Four motors sit at a robot's elbow and need a shell against abrasive dust. It slides on from the far side, toward +y. Datum: the elbow axis (Y); X forward, Z up.

The casting's raw rim lies at y = 151 to 165, with corners (x, z): (249, 364), (129, 401), (−62, 401), (−218, 94), (−218, −68), (−83, −203), (249, −203). It also runs along the front wall, x = 237 to 249. A 4 mm foam strip lies on it.

Milled pads stand 3 mm proud of the rim at y = 131: on top at x = −30 and 100, below at x = −20 and 200. A bar behind has its face at x = −221.25. All have M6 threads; the bar's are at z = 55, y = 90 and −140. A separate end sheet, welded on, stands at y = −215 down to z = −74, then slants to y = 30, z = −209. 4,000 a year.

The rim is a polygon, so the shell can be one sheet of 1.5 mm DC01 with six flats and five straight bends. At 4,000 a year a laser and a press brake do that without a drawing die. The bends go from the edges inward, then the end sheet is welded in and the whole is painted.

The shell rests on the milled pads and the bar, not on the raw rim. That leaves 3 mm all round, which swallows the casting's roughness, and the 4 mm foam is squeezed by 1 mm to shut out dust.

Six holes take the M6 screws. They are 9 mm wide, so each screw can sit 1.5 mm off centre; a bent and welded shell needs that. Large washers have to cover them. The far edge is cut to the end sheet's line, slant included, so that the two meet corner to corner and the weld fills the corner.

The model, in FreeCAD:

```python
"""Elbow cover.

The origin lies on the elbow axis. The finished part is turned: its X points forward, its Y up (the brief's Z), and its Z to the far side (the brief's -Y).
"""

import math
import FreeCAD as App
import Part
from FreeCAD import Vector

COVER_T = 1.5
COVER_Y = (-215, 165)
COVER_LINE = [(249, 368), (130, 405), (-64, 405), (-222, 95), (-222, -70), (-85, -207), (249, -207)]
COVER_SLANT = ((-215, -74), (30, -209))  # y, z: the far lower corner is cut off
COVER_HOLE = 9
COVER_PAD_Y = 131
STAY_Z = 55
CORNER = 1.5 * COVER_T  # inner bend radius


def left_normals(line):
    """The unit normals to the left of each stretch of an open line of corners."""
    points = [Vector(*p) for p in line]
    return [Vector(0, 0, 1).cross((b - a).normalize()) for a, b in zip(points, points[1:])]


def beside(line, distance):
    """The line that runs at this distance to the left of an open line of corners."""
    points = [Vector(*p) for p in line]
    normals = left_normals(line)
    return [p + (a + b) * (distance / (1 + a.dot(b))) for p, a, b in zip(points, normals[:1] + normals, normals + normals[-1:])]


def bend(center, a, b, radius):
    """The three points of an arc from direction a to direction b."""
    return [center + n * radius for n in (a, (a + b).normalize(), b)]


COVER_INSIDE = beside(COVER_LINE, COVER_T / 2)
COVER_END_LINE = [(COVER_Y[0], 420), *COVER_SLANT]
top, knee, low = beside(COVER_END_LINE, COVER_T / 2)


def within_cover_end():
    """All that lies inside the cover's far end."""
    toe = low * 2 - knee
    center = beside(COVER_END_LINE, COVER_T / 2 + CORNER)[1]
    a, b = [-n for n in left_normals(COVER_END_LINE)]
    arc = [Vector(-400, p.y, -p.x) for p in bend(center, a, b, CORNER)]
    rest = [(toe.x, toe.y), (400, toe.y), (400, top.y), (top.x, top.y)]
    line = [arc[2], *[Vector(-400, z, -y) for y, z in rest], arc[0]]
    edges = [Part.Arc(*arc).toShape()]
    edges += [Part.LineSegment(p, q).toShape() for p, q in zip(line, line[1:])]
    return Part.Face(Part.Wire(edges)).extrude(Vector(800, 0, 0))


def bent_sheet(center, a, b):
    """A bend of the sheet, as long as the cover."""
    inner = bend(center, a, b, CORNER)
    outer = bend(center, a, b, CORNER + COVER_T)
    wire = Part.Wire([
        Part.Arc(*inner).toShape(),
        Part.LineSegment(inner[2], outer[2]).toShape(),
        Part.Arc(*reversed(outer)).toShape(),
        Part.LineSegment(outer[0], inner[0]).toShape(),
    ])
    face = Part.Face(wire)
    face.translate(Vector(0, 0, -COVER_Y[1]))
    return face.extrude(Vector(0, 0, COVER_Y[1] - top.x))


def beyond_slant(center):
    """What the slant takes off the lower bend: its edge runs square through the sheet."""
    angles = [math.radians(d) for d in range(-150, -74, 5)]
    rims = []
    for radius in (CORNER / 2, CORNER + 2 * COVER_T):
        points = []
        for angle in angles:
            height = center.y + CORNER * math.sin(angle)
            y = low.x + (height - low.y) * (knee.x - low.x) / (knee.y - low.y)
            points.append(Vector(center.x + radius * math.cos(angle), center.y + radius * math.sin(angle), -y))
        curve = Part.BSplineCurve()
        curve.interpolate(Points=points, Parameters=angles)
        rims.append(curve.toShape())
    return Part.makeRuledSurface(*rims).extrude(Vector(0, 0, 300))


centers = beside(COVER_LINE, COVER_T / 2 + CORNER)
outward = [-n for n in left_normals(COVER_LINE)]
room_end = within_cover_end()
sheets = []

# flat walls
for a, b, n in zip(centers, centers[1:], outward):
    a, b = a + n * CORNER, b + n * CORNER
    near, far = Vector(0, 0, -COVER_Y[1]), Vector(0, 0, 300)
    wall = Part.Face(Part.makePolygon([a + near, b + near, b + far, a + far, a + near]))
    sheets.append(wall.common(room_end).Faces[0].extrude(n * COVER_T))

# bends between them
for k in range(1, len(centers) - 1):
    sheet = bent_sheet(centers[k], outward[k - 1], outward[k])
    if k == 5:
        sheet = sheet.cut(beyond_slant(centers[k]))
    sheets.append(sheet)

cover = sheets[0].multiFuse(sheets[1:]).removeSplitter()

# screw holes
holes = []
for way, k, xs in ((1, 1, (-30, 100)), (-1, 5, (-20, 200))):
    for x in xs:
        start = Vector(x, COVER_INSIDE[k].y - way * COVER_T, -COVER_PAD_Y)
        holes.append(Part.makeCylinder(COVER_HOLE / 2, 3 * COVER_T, start, Vector(0, way, 0)))
for y in (90, -140):
    start = Vector(COVER_INSIDE[3].x + COVER_T, STAY_Z, -y)
    holes.append(Part.makeCylinder(COVER_HOLE / 2, 3 * COVER_T, start, Vector(-1, 0, 0)))

result = cover.cut(holes)
Part.show(result)
```
